Each end of our robot's carbon rods has a ball joint clamped to it by an M2.5 screw that runs straight through the tube. Tightened on a hollow tube, the screw would crush it. Design an insert that prevents this.

The tube is 7 mm outside and 5 mm inside. The screw's hole is 2.5 mm, a close fit that sets the rod's working length, and its axis is 6 mm from the tube's end. Nothing you add may disturb that fit. The insert goes in from the end with wet glue, and the fitter must then be able to line it up with the screw, which he can't see inside the tube. It may stand out of the tube by 1.5 mm at most, and no wider than the tube. Bare metal against carbon is a corrosion risk in damp air. 16 a year.

The insert has to fill the tube where the screw squeezes it, yet leave the locating to the tube. It is turned from aluminium and anodised, since bare aluminium touching carbon corrodes.

The body is 4.8 mm in diameter, which leaves 0.1 mm of glue all round, and reaches 13 mm into the tube. That puts the screw's hole near its middle, with support on both sides. A head of 7 mm, 1 mm thick, stops on the tube's end and sets the depth, so only the angle is left to the fitter.

For that, the head has a screwdriver slot, 1 mm wide and 0.6 deep, cut parallel to the cross hole. Turning the slot to point along the tube's hole lines up the two. The cross hole is 2.9 mm, so the screw passes freely and bears only on the tube's own 2.5 mm hole. It may be tightened only once the glue is hard: until then the tube's wall has a 0.1 mm gap behind it, and nothing to bear on.

CAD program (CadQuery, mm):

```python
"""Rod plug. Keeps the ball's screw from crushing the tube; its head stops on the tube's end, and the slot lies along its hole. z = 0 is on the screw's axis, and the tube's end is at z = 6"""

import cadquery as cq

CLEAR = {2.5: 2.9, 3: 3.4, 4: 4.5, 5: 5.5}
EDGE = 0.3  # lead-in and edge break
ROD_D, ROD_BORE, ROD_OVERHANG = 7, 5, 7
PLUG_L, PLUG_HEAD, PLUG_SLOT, GLUE_GAP = 14, 1, (1, 0.6), 0.2

top = cq.Workplane("XY", origin=(0, 0, ROD_OVERHANG))

plug = (
    top.circle((ROD_BORE - GLUE_GAP) / 2)
    .extrude(-PLUG_L)
    .union(top.circle(ROD_D / 2).extrude(-PLUG_HEAD))
    .faces("<Z or >Z")
    .edges()
    .chamfer(EDGE)
)
slot = top.rect(2 * ROD_D, PLUG_SLOT[0]).extrude(-PLUG_SLOT[1])
hole = cq.Workplane("YZ").circle(CLEAR[2.5] / 2).extrude(ROD_D, both=True)

result = plug.cut(slot).cut(hole)
```
